The cabinet of a laboratory etching machine has a welded frame. This rail joins two corner posts at the top, once at the front and once at the rear.

- The posts are 28.6 mm square, with 692.9 mm between their inner faces. The rail is welded between them, level with their tops and flush with their outer faces.
- A removable 1.5 mm sheet cover lies flat on the outer face. Three M5 screws hold it here, at the rail's middle and 208 mm to each side, 14.3 mm below the top.
- A steel deck rests on top. Allow 300 N downward at mid-length, from someone leaning in.
- At the rear, a roof post overlaps each end by 41 mm and is welded on.
- Alkaline wash water may reach it.
- 24 a year.

The rail has to end flush with 28.6 mm posts on two faces, so I use the same square tube, 3.2 mm thick, sawn to 692.85 mm. Its open ends are closed by the posts.

Strength is no worry. Taken as simply supported, 300 N at the middle gives 300 × 693 / 4 = 52 N m. On a section modulus of about 2300 mm³ that is 23 N/mm², a tenth of what S235 bears.

The screws need more thought. A 3.2 mm wall holds only four M5 threads, too few for a cover that comes off for service. So I drill three 7 mm holes for blind rivet nuts and countersink them to 10 mm. The nuts' heads then sit flush and the cover lies flat. Powder coat keeps the alkali off.

CAD program (build123d, mm):

```python
"""Upper cross rail."""

from build123d import *

RIVET_NUT = {4: (6, 9, 9.5, 4.5), 5: (7, 10, 10.5, 5.5)}  # countersunk rivet nuts: hole, head, length as set, and length of thread
UP = (0, 0, 1)
DOWN = (0, 0, -1)
REAR = (0, -1, 0)
WIDTH = 750
TUBE, TUBE_WALL, TUBE_R = 28.575, 3.2, 4
CROSS_L = WIDTH - 2 * TUBE
COVER_TOP_X = (-208, 0, 208)


def at(point, way=UP):
    """The place whose z axis points along way."""
    return Plane(origin=point, z_dir=way).location


def rivet_nut_holes(places, m, way):
    """In a frame tube's wall; way points out of it."""
    hole, head, _, _ = RIVET_NUT[m]
    with Locations(*[at(p, way) for p in places]):
        CounterSinkHole(hole / 2, head / 2, TUBE_WALL, 90)


def box_tube(length, w=TUBE, h=TUBE, plane=Plane.YZ):
    """A hollow section whose middle lies on the origin."""
    with BuildSketch(plane) as section:
        RectangleRounded(w, h, TUBE_R)
        RectangleRounded(w - 2 * TUBE_WALL, h - 2 * TUBE_WALL, TUBE_R - TUBE_WALL, mode=Mode.SUBTRACT)
    extrude(section.sketch, amount=length / 2, both=True)


length = CROSS_L
outer = COVER_TOP_X
top = ()
under = ()

with BuildPart() as p:
    box_tube(length)
    for xs, way in ((outer, REAR), (top, UP), (under, DOWN)):
        if xs:
            rivet_nut_holes([Vector(x, 0) + Vector(way) * TUBE / 2 for x in xs], 5, way)

result = p.part
```
